In a robot's wrist, a short shaft carries a bevel pinion at one end and drives a gear at the other. It needs a carrier for its bearings that goes into the wrist as a unit. Positions are along the shaft from the wrist centre, in mm.

- Shaft Ø8, with a shoulder at 42. A shim against the pinion ends at 21.
- Two ball bearings, 8 × 16 × 5.
- The wrist's bore is Ø29 from 9 to 40, then Ø35 to 42. The carrier goes in from the Ø35 end.
- The next gear's case begins at 42.5.
- Tooth force about 60 N, some 11 from the wrist centre; 4,100 rpm.
- Greased and closed in; 1,500 a year.

The pinion overhangs its bearings, so they should stand as far apart as the shaft allows. I put one at each end of the carrier, flush at 21 and 42, with their middles 16 mm apart. The front bearing then carries about 60 × (16 + 12.5) / 16 = 107 N.

The sleeve is turned from 6061-T6 and bored from both ends. A web 11 mm long with a Ø14 bore stays in the middle, and each outer ring rests on its 1 mm step. That saves a loose spacer.

Outside it is Ø28.96, which leaves 0.04 for the bonding compound. A collar of Ø34, 2 mm thick, drops into the wrist's counterbore and sets the depth.

The part in CadQuery (millimetres):

```python
"""Pinion sleeve."""

import cadquery as cq

COLLAR_END = 50
LEAD_IN, PLAY = 0.5, 0.04  # where the sleeve goes into the wrist's bore; the play comes off the sleeve
SLIP = 0.02
BEARINGS = {6813: (65, 85, 10), 6806: (30, 42, 7), 6805: (25, 37, 7), 6801: (12, 21, 5), 688: (8, 16, 5), 686: (6, 13, 5)}  # ISO 15
COLLAR_BORES = [(48, COLLAR_END, 42), (35, 42, 40), (29, 40, 9)]  # diameter, mouth, floor
SLEEVE_START = 21
SLEEVE_BORE = 14
PINION_BEARINGS = (21, 37)


def turned(profile):
    """A revolve of (diameter, place along the axis) points."""
    return (
        cq.Workplane("XZ")
        .polyline([(d / 2, along) for d, along in profile])
        .close()
        .revolve(360, (0, 0), (0, 1))
    )


def hollow_turned(outside, inside):
    return turned([*outside, *inside[::-1]])


def pinion_sleeve_profile():
    """A bearing goes in from each end, up to the web. The pinion is bonded on last and takes up their end play."""
    _, (collar_d, mouth, floor), (seat_d, _, _) = COLLAR_BORES
    d, ring, web = seat_d - PLAY, BEARINGS[688][1] + SLIP / 2, (PINION_BEARINGS[0] + BEARINGS[688][2], PINION_BEARINGS[1])
    return ([(d - 1, SLEEVE_START), (d, SLEEVE_START + LEAD_IN), (d, floor), (collar_d - 1, floor), (collar_d - 1, mouth)],
            [(ring + 0.6, SLEEVE_START), (ring, SLEEVE_START + 0.3), (ring, web[0]), (SLEEVE_BORE, web[0]), (SLEEVE_BORE, web[1]), (ring, web[1]), (ring, mouth - 0.3), (ring + 0.6, mouth)])


def make_pinion_sleeve():
    return hollow_turned(*pinion_sleeve_profile())


result = make_pinion_sleeve()
```
